The base bolts a robot arm to a table and houses the drive of its vertical axis. Heights are from the underside; x points forward from that axis.
- Table: four M10 on a 165 mm square, Ø6 dowels at x 82.5, y ±62; rails 230 apart.
- Reducer: Ø115 body, seat at 208, twelve M5 on Ø132 from 15°, Ø4 dowel at x 66; flange Ø147.
- Seal ring: Ø172, 6 deep from the top face at 220.
- Eight M5 on Ø158, above the reducer, are driven from below.
- End stop: foot 56 × 12 at x −103, seated at 175, two M6 42 apart; 2.6 kN sideways at 227.
- Zeroing pin: Ø4 at x 93, in the top.
- Motor: 60 square at x −60, heights 25 to 140, fitted from below.
- Floor plate: M4 at (79, ±45.5), (0, ±91), (−62, ±70.5).
- Rear panel: face at x −113, M4 at y ±52, heights 16, 101, 186. The screws of its socket (y ±51.5, heights 46, 78) and battery cover (y ±30, height 170) come through to this face and need room behind them.
- 265 N m about the axis; 433 tilting, with 0.6 kN level at 375.
- 300 a year.

The piece is a closed housing with openings below, above and behind, so I cast it in A356. Sand casting suits 300 a year, and one core forms the whole room. The barrel's wall is about 7 mm.

The reducer sits on a 14 mm deck, which gives its M5 screws full threads. Eight Ø10 holes pass the deck just outside the reducer's flange. They are turned 8° from the axes, so with the arm turned by as much, all eight screws above can be reached.

Behind, the wall is left solid round the stop's pocket. The pocket is 45 mm deep. Its ends back up the stop's foot against the sideways force, and the M6 threads get 12 mm below it.

The barrel narrows to a radius of about 90 mm at the top, too little for the zeroing hole at 93, so a front rib carries it. The foot is 14 mm thick with spot faces for the washers. Tilting across the diagonal loads a bolt most, by (433 + 600 × 0.375) / 0.233 = 2.8 kN.

The part in build123d (millimetres):

```python
"""Base."""

import math
from bisect import bisect
from collections import namedtuple
from functools import cache
from build123d import *

STOCK, DRAFT, LEAD_IN = 2.5, 1, 0.5
WIDE_PLAY = 0.12
GASKET = 1
Thread = namedtuple("Thread", "pitch core clear head key")
METRIC = {3: Thread(0.5, 2.5, 3.4, 5.5, 2.5), 4: Thread(0.7, 3.3, 4.5, 7, 3), 5: Thread(0.8, 4.2, 5.5, 8.5, 4),
          6: Thread(1, 5, 6.6, 10, 5), 8: Thread(1.25, 6.8, 9, 13, 6), 10: Thread(1.5, 8.5, 11, 16, 8), 12: Thread(1, 11, 12.5, 18, 10)}
BASE_HEIGHT, BARREL_R, BARREL_TOP = 220, 99.5, 201
FOOT_HALF, FOOT_THICK, FOOT_CORNER = 101, 14, 8
BOX_BACK, BOX_HALF, BOX_EAVES, BOX_RIDGE = 113, 64, 190, 36
RIB_FRONT, RIB_HALF = 102, 14
BOX_BLEND, BARREL_BLEND, FOOT_BLEND = 12, 12, 4
COLLAR_R = 89
Reducer = namedtuple("Reducer", "od thick pcd count screw start body nose below out_z out_d out_pcd out_count out_screw race proud shaft reach bore in_pcd in_screw", defaults=(0, 0, 0))
REDUCER = {1: Reducer(147, 11, 132, 12, 5, 15, 115, 115, 32.5, 25, 88, 72, 12, 5, 88, 3, 54, 39.5, 36, 45, 4),
           2: Reducer(130, 10, 120, 12, 5, 15, 110, 70, 5, 53, 84, 66, 8, 8, 84, 3, 14, 27),
           3: Reducer(101, 7, 93, 12, 4, 15, 85, 56, 3, 37.5, 66, 52, 12, 5, 66, 3, 14, 25),
           4: Reducer(84, 7, 74, 12, 3, 15, 64, 64, 28.5, 20, 48, 40, 12, 3, 48, 3, 32, 35.5, 19, 25.5, 3),
           5: Reducer(72, 8, 65, 8, 3, 22.5, 58, 30, 2, 29.5, 40, 32, 6, 3, 40, 3, 8, 17),
           6: Reducer(60, 5, 70, 4, 4, 45, 58, 52, 18, 22, 57, 47, 6, 3, 40, 9, 8, 41)}  # square flange
CLOCK_DOWEL, J6_DOWEL_AT = (4, 8), (26, 17.5)  # one dowel clocks each bolt ring between the base and the tool
LIP_RING = {1: (172, 6), 4: (89, 4)}
LIP_WALL = 1.5
ZERO_PIN = 4
ZERO_DEPTH = 6
ZERO_AT = {1: (93, 0), 2: (60, -30), 3: (54.5, 0), 5: (41, 35), 6: (25, 180)}  # radius and angle about the joint
J1_SEAT, DECK_UNDER, SEAL_BORE, ACCESS_START = 208, 194, LIP_RING[1][0], -8
FOOT_BOLTS, FOOT_DOWELS = 165, [(82.5, -62), (82.5, 62)]
FOOT_SEAT_D, FOOT_SEAT = 24, FOOT_THICK - 1.5  # spot faces under the foot bolts' washers
FLOOR_OPENING = [(0, 0, 84), (-88, 38, 10), (-88, -38, 10)]
FLOOR_RECESS = 6
FLOOR_LEDGE = 12.5
FLOOR_SCREWS = [(79, 45.5), (0, 91), (-62, 70.5), (-62, -70.5), (0, -91), (79, -45.5)]
REBATE = 4
PLUG_HEIGHT = 62
PLUG_SCREWS = (103, 32)
STOP_X = -103
STOP_THICK = 12
STOP_SUNK = 45
STOP_FOOT = (56, 18)
STOP_BLEND = 4.5
STOP_SCREWS = 42
STOP_FLOOR = 12
STOP_SEAT = BASE_HEIGHT - STOP_SUNK
LINTEL = (-92, 46)
PANEL_WINDOW = (-44, 44, 22, STOP_SEAT - STOP_FLOOR, 8)
BATTERY_SCREWS = (60, 72)
BATTERY_AT = (0, 134)
TURNTABLE_PCD = 158


def block(u0, u1, v0, v1, r):
    """A rectangle with round corners, as an outline."""
    return [(u0 + r, v0 + r, r), (u1 - r, v0 + r, r), (u1 - r, v1 - r, r), (u0 + r, v1 - r, r)]


def inset(outline, by):
    return [(u, v, r - by) for u, v, r in outline]


def both_hands(half):
    """A whole outline from its half on the side of +v."""
    return [*half, *((u, -v, r) for u, v, r in half[::-1])]


def ring(diameter, count, centre=(0, 0), start=0):
    turns = [math.radians(start + 360 * k / count) for k in range(count)]
    return [(centre[0] + diameter / 2 * math.cos(t), centre[1] + diameter / 2 * math.sin(t)) for t in turns]


def polar(radius, angle, centre=(0, 0), aside=0):
    cos, sin = math.cos(math.radians(angle)), math.sin(math.radians(angle))
    return centre[0] + radius * cos - aside * sin, centre[1] + radius * sin + aside * cos


def grid(us, vs):
    return [(u, v) for u in us for v in vs]


def arcs(outline):
    """Start, middle and end of the outline's arc on each of its discs."""
    pairs = zip(outline, outline[1:] + outline[:1])
    leave = [math.atan2(b[1] - a[1], b[0] - a[0]) - math.acos((a[2] - b[2]) / math.dist(a[:2], b[:2])) for a, b in pairs]
    found = []
    for k, (u, v, r) in enumerate(outline):
        turn = (leave[k] - leave[k - 1]) % math.copysign(math.tau, r)
        found.append([(u + r * math.cos(leave[k - 1] + f * turn), v + r * math.sin(leave[k - 1] + f * turn)) for f in (0, 0.5, 1)])
    return found


def wrap(outline):
    if len(outline) == 1:
        return Face(Wire.make_circle(outline[0][2], Plane(origin=outline[0][:2])))
    bows = arcs(outline)
    return Face(Wire([edge for k, bow in enumerate(bows) for edge in (Edge.make_line(bows[k - 1][2], bow[0]), Edge.make_three_point_arc(*bow))]))


def way(side):
    """The direction "+X", "-Y" and so on. On a side, u and v are the other two axes in their order, and levels count outward."""
    return Vector(*(int(side[0] + "1") * (side[1] == axis) for axis in "XYZ"))


def view(side, level):
    plane = {"X": Plane.YZ, "Y": Plane.XZ, "Z": Plane.XY}[side[1]]
    return Plane(way(side) * level, plane.x_dir, plane.z_dir)


def spot(side, level, u=0, v=0):
    return view(side, level).from_local_coords((u, v, 0))


def facing(side, level, u=0, v=0, inward=False):
    """A frame on that side, with its z outward or inward and its x along u."""
    return Plane(spot(side, level, u, v), view(side, 0).x_dir, way(side) * (-1 if inward else 1)).location


def prism(side, outline, start, end, taper=0, mode=Mode.ADD):
    return extrude(view(side, start) * wrap(outline), abs(end - start), dir=way(side) * math.copysign(1, end - start), taper=taper, mode=mode)


def drafted(side, *levels, mode=Mode.ADD):
    """A ruled body through (level, outline) pairs."""
    return loft([view(side, level) * wrap(outline) for level, outline in levels], ruled=True, mode=mode)


def lean(depth, angle=DRAFT):
    return depth * math.tan(math.radians(angle))


def turned(*points, at=Location(), mode=Mode.ADD):
    """A body of revolution about z from (radius, z) corners."""
    section = Face(Wire.make_polygon([(r, 0, z) for r, z in points]))
    return revolve(at * section, Axis.Z.located(at), mode=mode)


def between(table, x):
    """The values of a table at x, which its first column rises through."""
    k = min(max(bisect([row[0] for row in table], x), 1), len(table) - 1)
    a, b = table[k - 1], table[k]
    return [p + (q - p) * (x - a[0]) / (b[0] - a[0]) for p, q in zip(a[1:], b[1:])]


Cut = namedtuple("Cut", "name side outline top floor kind cored", defaults=("pocket", 0))
Holes = namedtuple("Holes", "name side level spots d depth kind", defaults=("drill",))


def disc(diameter, centre=(0, 0)):
    return [(*centre, diameter / 2)]


def centred(width, height, r, centre=(0, 0)):
    return block(centre[0] - width / 2, centre[0] + width / 2, centre[1] - height / 2, centre[1] + height / 2, r)


def moved(spots, by):
    return [(u + by[0], v + by[1], *rest) for u, v, *rest in spots]


def corners(width, height, centre=(0, 0)):
    return moved(grid((-width / 2, width / 2), (-height / 2, height / 2)), centre)


def drill_size(holes):
    return {"drill": holes.d, "ream": round(holes.d - 0.2, 1)}.get(holes.kind) or METRIC[holes.d].core


def drilled_depth(holes):
    """How deep the full diameter of the drill goes under a blind thread or a reamed hole."""
    return holes.depth + (3 * METRIC[holes.d].pitch if holes.kind == "tap" else 1)


def machine(*features):
    """Takes cuts and holes out of the piece that is being built."""
    for f in features:
        if isinstance(f, Holes):
            shape = [(0, 0.5), (f.d / 2, 0.5), (f.d / 2, -f.depth), (0, -f.depth)]
            if f.kind in ("tap", "ream"):
                core = drill_size(f) / 2
                shape[3:] = [(core, -f.depth), (core, -drilled_depth(f)), (0, -drilled_depth(f) - 0.6 * core)]
            add([turned(*shape, at=facing(f.side, f.level, *at), mode=Mode.PRIVATE) for at in f.spots], mode=Mode.SUBTRACT)
        elif f.kind in ("fit", "line"):
            u, v, r = f.outline[0]
            turned((0, 0), (r + LEAD_IN, 0), (r, -LEAD_IN), (r, f.floor - f.top), (0, f.floor - f.top), at=facing(f.side, f.top, u, v), mode=Mode.SUBTRACT)
        else:
            prism(f.side, f.outline, f.floor, f.top, mode=Mode.SUBTRACT)


def flange_spots(j, centre=(0, 0)):
    return ring(REDUCER[j].pcd, REDUCER[j].count, centre, REDUCER[j].start)


def flange_dowel(j, centre=(0, 0)):
    return [J6_DOWEL_AT] if j == 6 else ring(REDUCER[j].pcd, 1, centre, 180 * (j == 3))


def dowel_hole(side, level, spots, depth=CLOCK_DOWEL[1] / 2 + 0.5, d=CLOCK_DOWEL[0]):
    return Holes("dowel hole", side, level, spots, d, depth, "ream")


def zero_hole(j, side, level, depth=ZERO_DEPTH, centre=(0, 0), turn=0):
    return Holes(f"J{j} zero hole", side, level, [polar(ZERO_AT[j][0], ZERO_AT[j][1] + turn, centre)], ZERO_PIN, depth, "ream")


FOOT_SPOTS, SEAL_LEDGE = corners(FOOT_BOLTS, FOOT_BOLTS), BASE_HEIGHT - LIP_RING[1][1]
PANEL_SCREWS = grid((-52, 52), (16, 101, 186))
SOCKET_SCREWS, BATTERY_SPOTS = corners(*PLUG_SCREWS, (0, PLUG_HEIGHT)), corners(*BATTERY_SCREWS, BATTERY_AT)
BASE_FEATURES = [
    Cut("underside", "-Z", block(-122, 106, -104, 104, 1), STOCK, 0, "face"),
    Cut("floor recess", "-Z", inset(FLOOR_OPENING, -FLOOR_LEDGE), 0, -FLOOR_RECESS),
    Cut("floor gasket rebate", "-Z", inset(FLOOR_OPENING, -REBATE), -FLOOR_RECESS, -FLOOR_RECESS - GASKET),
    Holes("floor threads", "-Z", -FLOOR_RECESS, FLOOR_SCREWS, 4, 8, "tap"),
    Holes("foot bolts", "-Z", 0, FOOT_SPOTS, METRIC[10].clear, FOOT_THICK),
    Holes("foot dowels", "-Z", 0, FOOT_DOWELS, 6, 8, "ream"),
    Holes("foot bolt seats", "+Z", FOOT_THICK, FOOT_SPOTS, FOOT_SEAT_D, FOOT_THICK - FOOT_SEAT, "sink"),
    Cut("top", "+Z", block(-122, 106, -92, 92, 1), BASE_HEIGHT + STOCK, BASE_HEIGHT, "face"),
    Cut("seal bore", "+Z", disc(SEAL_BORE), BASE_HEIGHT, SEAL_LEDGE, "fit", SEAL_BORE - 4 * STOCK),
    Cut("J1 flange seat", "+Z", disc(SEAL_BORE - 2 * LIP_WALL), SEAL_LEDGE, J1_SEAT, cored=REDUCER[1].body - 2 * STOCK),
    Cut("J1 bore", "+Z", disc(REDUCER[1].body), J1_SEAT, DECK_UNDER - 1, "fit", REDUCER[1].body - 2 * STOCK),
    Cut("stop pocket", "+Z", inset(centred(STOP_THICK, STOP_FOOT[0], STOP_BLEND, (STOP_X, 0)), -WIDE_PLAY), BASE_HEIGHT, STOP_SEAT),
    dowel_hole("+Z", J1_SEAT, flange_dowel(1)), zero_hole(1, "+Z", BASE_HEIGHT),
    Holes("J1 flange threads", "+Z", J1_SEAT, flange_spots(1), 5, J1_SEAT - DECK_UNDER, "tap through"),
    Holes("ways to the shoulder screws", "+Z", J1_SEAT, ring(TURNTABLE_PCD, 8, start=ACCESS_START), 10, 22),
    Holes("stop threads", "+Z", STOP_SEAT, ring(STOP_SCREWS, 2, (STOP_X, 0), 90), 6, STOP_FLOOR, "tap through"),
    Cut("panel face", "-X", block(-68, 68, -4, BASE_HEIGHT + 4, 1), BOX_BACK + 7, BOX_BACK, "face"),
    Cut("gasket rebate", "-X", inset(block(*PANEL_WINDOW), -REBATE), BOX_BACK, BOX_BACK - GASKET),
    Holes("room behind the screws of socket and battery cover", "-X", BOX_BACK, SOCKET_SCREWS + BATTERY_SPOTS[1::2], 5, 2, "sink"),
    Holes("panel threads", "-X", BOX_BACK, PANEL_SCREWS, 4, 8, "tap")]


def spur(radius, reach, half, corner, blend):
    """Outline of a spur on +u, whose flanks blend into a circle about the origin."""
    root = math.sqrt((radius + blend - 0.1) ** 2 - (half + blend) ** 2)
    inside = polar(radius - 2, math.degrees(math.atan2(half + blend, root)), aside=3)
    return both_hands([(reach - corner, half - corner, corner), (root, half + blend, -blend), (*inside, 1)])


@cache
def base_body():
    top, low = BASE_HEIGHT + STOCK, -STOCK
    barrel = [(0, BARREL_R), (BARREL_TOP, BARREL_R - lean(BARREL_TOP)), (top, COLLAR_R)]
    gable = [(low, BOX_HALF + 1), (BOX_EAVES, BOX_HALF + 1 - lean(BOX_EAVES - low)), (top, BOX_RIDGE)]
    box = drafted("+Z", *[(z, spur(*between(barrel, z), BOX_BACK + 2 + lean(top - z), *between(gable, z), 3, BOX_BLEND)) for z in (low, BOX_EAVES, BARREL_TOP, top)], mode=Mode.PRIVATE)
    with BuildPart() as body:
        prism("+Z", block(-FOOT_HALF, FOOT_HALF, -FOOT_HALF, FOOT_HALF, FOOT_CORNER), low, FOOT_THICK + FOOT_BLEND + 1, taper=2 * DRAFT)
        cove = block(BARREL_R - lean(2 * FOOT_THICK), 2 * FOOT_HALF, FOOT_THICK, 2 * FOOT_THICK, FOOT_BLEND)
        revolve(Plane.XZ * wrap(cove), Axis.Z, mode=Mode.SUBTRACT)
        turned((0, 0), *((r, z) for z, r in barrel), (0, top))
        fillet(body.edges().filter_by(GeomType.CIRCLE).filter_by_position(Axis.Z, BARREL_TOP - 1, BARREL_TOP + 1), BARREL_BLEND)
        add(Rot(0, 0, 180) * box)
        prism("+Z", block(70, RIB_FRONT, -RIB_HALF, RIB_HALF, 8), low, top, taper=DRAFT)
    return body.part


PRINT = 25  # a core runs this far past the casting


@cache
def base_room():
    with BuildPart() as room:
        bore = REDUCER[1].body / 2 - STOCK
        turned((0, 20), (86, 20), (92, 27), (89.5, DECK_UNDER - 12), (78, DECK_UNDER), (bore, DECK_UNDER), (bore, BASE_HEIGHT + PRINT), (0, BASE_HEIGHT + PRINT))
        drafted("+Z", (20, block(-99, -40, -57, 57, 5)), (DECK_UNDER - 4, block(-99, -40, -54, 54, 5)))
        prism("+Z", FLOOR_OPENING, -PRINT, 21)
        prism("-X", block(*PANEL_WINDOW), 90, BOX_BACK + PRINT)
        prism("+Z", block(-BOX_BACK, LINTEL[0], -LINTEL[1], LINTEL[1], 4), PANEL_WINDOW[3], DECK_UNDER, mode=Mode.SUBTRACT)
    return room.part


@cache
def base_well():
    with BuildPart() as well:
        prism("+Z", disc(SEAL_BORE - 3 * STOCK), BASE_HEIGHT + STOCK, J1_SEAT + STOCK, taper=3 * DRAFT)
    return well.part


with BuildPart() as base:
    add(base_body())
    add([base_well(), base_room()], mode=Mode.SUBTRACT)
    machine(*BASE_FEATURES)

result = base.part
```
